- Joins a levelling rod's ball joint to a robot's crank.
- Datum: the outer face of the crank's boss, Ø68, with four M5 threads on Ø52.
- The boss has a Ø30 H7 bore, 63.5 mm long. The joint's ball sits against its inner end: bore 30, 37 mm wide.
- A Ø38 plate on the far side of the ball is to clamp it, with an M12 screw.
- The pin goes in from the outer face, after the rod is in place.
- Load: 2.6 kN across the ball's middle, reversing at every start and stop.
- No play is allowed, as it would tilt the load.
- One for each robot, 300 a year.

Ball and boss both ask for Ø30, so the shank is one straight Ø29.98 that slides through both. The load acts 18.5 mm beyond the boss: 2,600 × 18.5 / 2,651 mm³ = 18 MPa. Strength is no issue, so the fits decide. I take 42CrMo4, turned, for hard-wearing seats and a strong thread.

A flange of Ø68 × 6 closes the boss and takes four countersunk M5 screws. The shank is 99.5 mm long and ends 1 mm short of the ball's far face. The clamping plate therefore bears on the ball and not on the pin, and the M12 screw pulls ball, boss and flange together without play. Its thread is 24 mm deep, and the drilled hole ends before the boss, so the pin is solid where it bends most.

The model, in CadQuery:

```python
"""Rear crank pin."""

import math
import cadquery as cq

REAR_ROD_OUT = 187
LEAD_IN = 0.5
PITCH = 1.75  # M12
TAP_DRILL = 10.2  # M12
CLEAR = 5.5  # M5
DRILL_POINT = 140
SUNK_HEAD = 11.2  # ISO 10642 M5

PIN_D = 30
PIN_BOSS = 68
BALL_WIDE = 37
CAP_THICK = 6
CRANK_FRONT = 269
REAR_NOSE = REAR_ROD_OUT + BALL_WIDE / 2

# A pin whose flange closes the boss; it goes through the rod end's ball and ends 1 short of the ball's far face.
start = REAR_NOSE - BALL_WIDE + 1 - CRANK_FRONT

flange = cq.Workplane("XY").circle(PIN_BOSS / 2).extrude(CAP_THICK).edges("%CIRCLE").chamfer(LEAD_IN)
pin = (
    cq.Workplane("XY")
    .circle((PIN_D - 0.02) / 2)
    .extrude(start)
    .faces("<Z")
    .edges()
    .chamfer(LEAD_IN)
)

# end screw
tap_d, tap_depth = 12, 24
core = TAP_DRILL / 2
drilled = tap_depth + 3 * PITCH
tip = drilled + core / math.tan(math.radians(DRILL_POINT / 2))
end_screw = (
    cq.Workplane("XZ", origin=(0, 0, start))
    .polyline([
        (0, 0),
        (tap_d / 2, 0),
        (tap_d / 2, tap_depth),
        (core, tap_depth),
        (core, drilled),
        (0, tip),
    ])
    .close()
    .revolve(360, (0, 0, 0), (0, 1, 0))
)

result = (
    flange.union(pin)
    .cut(end_screw)
    .faces(">Z")
    .workplane(origin=(0, 0, CAP_THICK))
    .polarArray(52 / 2, 0, 360, 4)
    .cskHole(CLEAR, SUNK_HEAD, 90)
)
```
